We need an anchor for the outer casing of a Bowden cable on a flat aluminium plate, 10 mm thick, which you can drill and tap from above. The cable runs parallel to the plate with its axis 5 above the surface. Its adjuster has an M5 thread 16 long with a lock nut, and screws into your part along that axis. The wire passes on through to a lever whose near face is 24 from the middle of the anchor. The casing pushes with 25 N. The adjuster must stay in line with the wire and be settable with the anchor in place. The yearly number is 300, indoors and dry.

With the axis only 5 above the plate, a 10 mm square bar puts the M5 thread in its middle and leaves 2.5 of metal above and below. The thread runs through the full 10, so the wire comes out on the far side and the adjuster has travel.

The block is 26 long. Two M3 screws go down through it, 8 to each side, with 3.8 between each hole and the thread. Two screws also keep it from turning out of line. An 18 mm screw reaches 8 into the plate. The push of 25 N at 5 high tips the block with only 0.125 N·m, which its 10 mm foot and the screws hold easily.

Aluminium 6061 bar needs no milling: it is sawn to length, drilled and tapped in a jig, and tumbled to take off the burrs.

CAD program (build123d, mm):

```python
"""Cable stop."""

from build123d import *

FRONT = (0, -1, 0)
DOWN = (0, 0, -1)
SIDES = (-1, 1)
COARSE = {3: 0.5, 4: 0.7, 5: 0.8, 6: 1, 8: 1.25, 10: 1.5, 12: 1.75}
CLEAR = {3: 3.4, 4: 4.5, 5: 5.5, 6: 6.6, 10: 11}
HEAD_T = 10


def windows(places, size, radius, plane=Plane.XY):
    with BuildSketch(plane) as sketch:
        with Locations(*places):
            RectangleRounded(*size, radius) if radius else Rectangle(*size)
    return sketch.sketch


def plain(at, along, d, depth, sink=0):
    return {"at": at, "along": along, "d": d, "depth": depth, "sink": sink}


def tapped(at, along, size, length, through=False, pitch=None):
    pitch = pitch or COARSE[size]
    return {"at": at, "along": along, "d": round(size - pitch + 0.01, 1), "depth": length + (0 if through else 3 * pitch), "tap": size, "length": length, "pitch": pitch, "through": through, "sink": 0}


def drill(holes):
    """Cuts plain, countersunk and tapped holes into the piece being built; blind threads end in the drill's point."""
    cutters = []
    for h in holes:
        mouth, r = Plane(h["at"], z_dir=h["along"]), h["d"] / 2
        wide = h.get("tap", h["d"]) / 2
        side = ([(h["sink"] / 2, 0), (wide, h["sink"] / 2 - wide)] if h["sink"] else [(wide, 0)]) + ([(wide, h["length"])] if "tap" in h else [])
        end = [(0, h["depth"])] if h.get("through") else [(r, h["length"]), (r, h["depth"]), (0, h["depth"] + 0.6 * r)] if "tap" in h else [(r, h["depth"]), (0, h["depth"])]
        cutters.append(Solid.revolve(Face(Wire.make_polygon([mouth.from_local_coords((x, 0, z)) for x, z in [(0, 0), *side, *end]])), 360, Axis(h["at"], h["along"])))
    add(cutters, mode=Mode.SUBTRACT)


CABLE_STOP_SCREWS = [(s * 8, 0) for s in SIDES]
CABLE_Z = HEAD_T + 5
CABLE_STOP = (26, 10)
CABLE_STOP_HOLES = [*[plain((*at, CABLE_STOP[1]), DOWN, CLEAR[3], CABLE_STOP[1]) for at in CABLE_STOP_SCREWS], tapped((0, CABLE_STOP[1] / 2, CABLE_Z - HEAD_T), FRONT, 5, CABLE_STOP[1], through=True)]

with BuildPart() as stop:
    extrude(windows([(0, 0)], CABLE_STOP, 0), CABLE_STOP[1])
    drill(CABLE_STOP_HOLES)

result = stop.part
```
